This rod couples the two front wheels of a steered patrol robot. It runs between two bought rod ends whose ball centres are 437 mm apart with the wheels straight ahead. The rod ends have female right-hand M10 threads 20 mm deep, measure 43 mm from ball centre to shank end, and are each locked by a 5 mm nut. If the steering servo stalls at full lock against a blocked wheel, the rod carries up to 3.6 kN, in push or pull. The fitter must be able to set the wheels' toe. It hangs in the open behind the front axle, in spray and grit. One goes into each robot, 100 a year.

Buckling sets the diameter. A 12 mm round bar has a second moment of 1,018 mm⁴. Over 437 mm between the balls it buckles at π² × 210,000 × 1,018 / 437² = 11 kN, more than three times the load. On the M10 thread's stress area of 58 mm², 3.6 kN makes 62 MPa, easy for C45.

Bright bar already has the right diameter, so the lathe only works the ends. The shanks stand 437 − 2 × 43 = 351 mm apart. At 380 mm long, the rod enters each by 14.5 mm, about one and a half thread diameters.

Each thread is 26 mm long. Engagement and lock nut use 19.5 mm, and the rest is for setting. Both threads are right-handed, so toe is set with one rod end unbolted: half a turn moves it 0.75 mm. Zinc plating protects the rod and leaves the threads usable.

The part in CadQuery (millimetres):

```python
"""Tie rod."""

import math
import cadquery as cq

SIDES = (-1, 1)  # right and left in x, front and rear in y
TYRE_D = 340
AXLE_Y = 285
AXLE_Z = TYRE_D / 2
BOLT = 10
KINGPIN_X = 260
KNUCKLE_H = 41
STEER_ARM = 100
STEER_PLATE = 8
ACKERMANN = math.atan2(KINGPIN_X, 2 * AXLE_Y)  # the steering arms aim at the middle of the rear axle
ROD_END, BALL_W, ROD_D, ROD_THREAD, ROD_ENGAGED = 43, 14, 12, 26, 15  # M10 rod ends to ISO 12240-4
LINK_SPACER = (10.5, 18, 10)  # bore, outside and length of the spacer under each steering arm; it hangs the rod so low that it passes under the front suspension's cross tube at full lock, even with the axle tilted


def turned(profile):
    """A body of revolution about z from (diameter, z) corners."""
    return (
        cq.Workplane("XZ")
        .polyline([(d / 2, z) for d, z in profile])
        .close()
        .revolve(360, (0, 0), (0, 1))
    )


TIE_PIN = (-STEER_ARM * math.sin(ACKERMANN), STEER_ARM * math.cos(ACKERMANN))
ARM_Z = AXLE_Z - KNUCKLE_H / 2 - STEER_PLATE
LINKAGE_Z = ARM_Z - LINK_SPACER[2] - BALL_W / 2
TIE_ENDS = [cq.Vector(s * (KINGPIN_X + TIE_PIN[0]), TIE_PIN[1] - AXLE_Y, LINKAGE_Z) for s in SIDES]
ends = TIE_ENDS

half = round((ends[1] - ends[0]).Length / 2 - ROD_END + ROD_ENGAGED)
end = [(ROD_D, half - ROD_THREAD - 1), (BOLT, half - ROD_THREAD), (BOLT, half - 1), (BOLT - 2, half), (0, half)]
part = turned([*[(d, -z) for d, z in reversed(end)], *end])  # M10 at both ends

result = part
```
